- Ties a short upright to the frame tube that it stands on.
- The upright is a 40 mm square slotted profile, 155 mm tall. One of its faces is flush with the side of the 50 mm tube.
- Datum: the tube's top. The tube has an M6 thread 25 mm below it, on the upright's centre line. The upright's slot takes an M6 nut at any height.
- Load: up to 5 kg of sensors or hoses on the upright, accelerating at 4.6 m/s² square to the flush faces.
- It may not be wider than the upright, nor hang below the tube.
- 120 a year.

Two flush faces and a light load call for no more than a flat strip across the joint. The upright stands on the tube and can't sink, so the strap only keeps it from tipping and lifting.

The strip is 40 mm wide like the upright, and 90 mm long, half above the tube's top and half below; it ends 5 mm short of the tube's underside. One hole sits 25 mm below the joint, over the tube's thread, and one 28 mm above it, over the slot.

The sensors push with 5 × 4.6 = 23 N at up to 155 mm, so 3.6 N m bends the strip at the joint. In 7.9 mm S235, even counted across a 6.6 mm hole, that is 3,600 / 351 = 10 N/mm².

Laser cutting gives outline and holes in one go. The edges are tumbled, then powder coated.

CAD program (OpenSCAD, mm):

```openscad
// Post strap, drawn lying flat: in place +Y points up, y = 0 is the tube's top, and z = 0 lies on the flush faces.

$fn = 96;

T8 = 7.94;
CLEARANCE = 6.6;  // M6
TUBE = 50;
POST_SIDE = 40;
LENGTH = 90;
CORNER_RADIUS = 4;
SHORT_GUSSET_HOLES = [[0, 28], [0, -TUBE / 2]];
thickness = T8;
eps = 0.01;

module oblong(w, h, r) {
    offset(r) square([w - 2 * r, h - 2 * r], center = true);
}

module cut_holes(holes) {
    for (p = holes)
        translate([p[0], p[1], -eps])
            cylinder(d = CLEARANCE, h = thickness + 2 * eps);
}

difference() {
    linear_extrude(thickness) oblong(POST_SIDE, LENGTH, CORNER_RADIUS);
    cut_holes(SHORT_GUSSET_HOLES);
}
```
